- Closes the service opening in a robot's forearm through which a fitter tightens the shaft couplings.
- Datum: centre of the opening.
- The opening is 56 × 92 mm, in a raised cast pad of 92 × 140 mm with 12 mm corner radii. The hatch must not overhang the pad.
- Four M5 threads lie at (±34, ±58).
- A soft sponge gasket between them ends up 1 mm thick.
- Paint mist and water jets outside (IP65), a little grease inside; an occasional knock from a hose clip or spanner.
- Yearly need: 300.

A flat lid is all the pad needs. I cut it by laser from 3 mm DC01 sheet and paint it black against rust. Over a soft gasket, 3 mm is stiff enough to span the 116 mm between screws, and it stands up to knocks.

It measures 90 × 138 mm, so 1 mm of the pad shows all round and a small error in the casting leaves no overhang. It covers the opening by 17 mm at the sides and 23 mm at the ends, which gives the gasket a broad band.

The corners have an 11 mm radius, centred on the screws, so each 5.5 mm hole has the same 8.25 mm of metal round the corner. Four screws keep the opening quick to reach.

The part in FreeCAD (millimetres):

```python
"""Hatch."""

import FreeCAD as App
import Part
from FreeCAD import Vector

CLEAR = {3: 3.4, 4: 4.5, 5: 5.5, 6: 6.6, 8: 9, 10: 11, 12: 13.5}  # ISO 273
COVER_SHEET = 3
HATCH = (90, 138)
HATCH_SCREWS = (68, 116)


def grid(w, h):
    return [(i * w / 2, j * h / 2) for i, j in ((-1, -1), (1, -1), (1, 1), (-1, 1))]


def oblong(w, h, r, thickness):
    """A flat piece centred on the origin, with rounded corners."""
    box = Part.makeBox(w, h, thickness, Vector(-w / 2, -h / 2, 0))
    corners = [e for e in box.Edges if e.BoundBox.ZLength > thickness / 2]
    return box.makeFillet(r, corners)


def sheet_of(sheet, thickness, holes, d):
    """A flat piece with screw holes."""
    return sheet.cut([Part.makeCylinder(d / 2, thickness + 2, Vector(x, y, -1)) for x, y in holes])


result = sheet_of(oblong(*HATCH, 11, COVER_SHEET), COVER_SHEET, grid(*HATCH_SCREWS), CLEAR[5])
Part.show(result)
```
